This part joins a damper's piston rod to the knee head of a prosthetic leg.

The datum is the pivot axis:
- A lined bush, 8 × 10 × 12 mm, is pressed in and turns on a pin.
- The head's fork is 12.4 mm wide. Its floor is 12 mm from the pivot, and the part swings in it.
- The rod is 8 mm thick. Its shoulder, 7.7 mm across, comes 15 mm below the pivot, and an M6 × 0.75 end stands 6.5 mm above that.
- Load: 5.9 kN of push along the rod, at every hard step, and about 1 kN of pull.
- The bush must be supported all round.
- Damp and sweat; 400 a year.

The hard spot is small. The rod's shoulder bears on a ring between 6 and 7.7 mm, 18 mm² in area, and 5.9 kN make about 330 MPa there. That is past the yield of 6061 and comes at every hard step, so the eye is 42CrMo4, heat-treated and nickel-plated.

It is milled from bar, 12 mm wide, which leaves 0.2 mm on each side in the fork. It is 15 mm across, with 2.5 mm of steel beside the bush, and its top is almost fully rounded so that it can swing close to the fork's floor.

The rod's hole is blind. It is 8.85 mm deep and stops 1.15 mm short of the bush, which so keeps its backing all round. Its bottom must be milled flat: the point of a 5.25 mm drill is 1.6 mm long and would break through into the bush's bore. The thread is 7.7 mm deep, longer than the rod's end, so the shoulder seats before the thread runs out. The bush's bore is chamfered for pressing in.

The part in build123d (millimetres):

```python
"""Rod eye. Heat-treated steel: the rod's shoulder bears on it with 330 MPa at 5.9 kN of push."""

import math
from collections import namedtuple
from build123d import *

Bore = namedtuple("Bore", "at along d depth thread pitch", defaults=(0, 0))
UP = (0, 0, 1)
INWARD = (0, 1, 0)
EDGE = 0.4  # broken edges and lead-ins
BUSH_D = 10
EYE_R, EYE_DROP, EYE_W = 7.5, 15, 12
ROD_PITCH = 0.75


def outline(corners, plane=Plane.XY):
    """A face through corners (u, v) or (u, v, radius)."""
    face = Face(Wire.make_polygon([c[:2] for c in corners]))
    for u, v, *radius in corners:
        if radius:
            face = face.fillet_2d(radius[0], [min(face.vertices(), key=lambda p: math.hypot(p.X - u, p.Y - v))])
    return plane * face


def drill(*holes):
    """Cuts the holes from the piece being built; threads are plain, at the major diameter."""
    for hole in holes:
        for d, depth in ((hole.d - hole.pitch, hole.depth), (hole.d, hole.thread)):
            if depth:
                add(Solid.make_cylinder(d / 2, depth, Plane(origin=hole.at, z_dir=hole.along)), mode=Mode.SUBTRACT)


EYE_SIDE = [(-EYE_R, -EYE_DROP, 2), (EYE_R, -EYE_DROP, 2), (EYE_R, EYE_R, EYE_R - 0.5), (-EYE_R, EYE_R, EYE_R - 0.5)]
EYE_TAP = Bore((0, 0, -EYE_DROP), UP, 6, 8.85, 7.7, ROD_PITCH)  # blind, so that the bush is backed all round

with BuildPart() as eye:
    extrude(outline(EYE_SIDE, Plane.XZ), EYE_W / 2, both=True)
    drill(Bore((0, -EYE_W / 2, 0), INWARD, BUSH_D, EYE_W))
    chamfer(eye.edges().filter_by(GeomType.CIRCLE).filter_by(lambda e: abs(e.radius - BUSH_D / 2) < 0.01), EDGE)
    drill(EYE_TAP)

result = eye.part
```
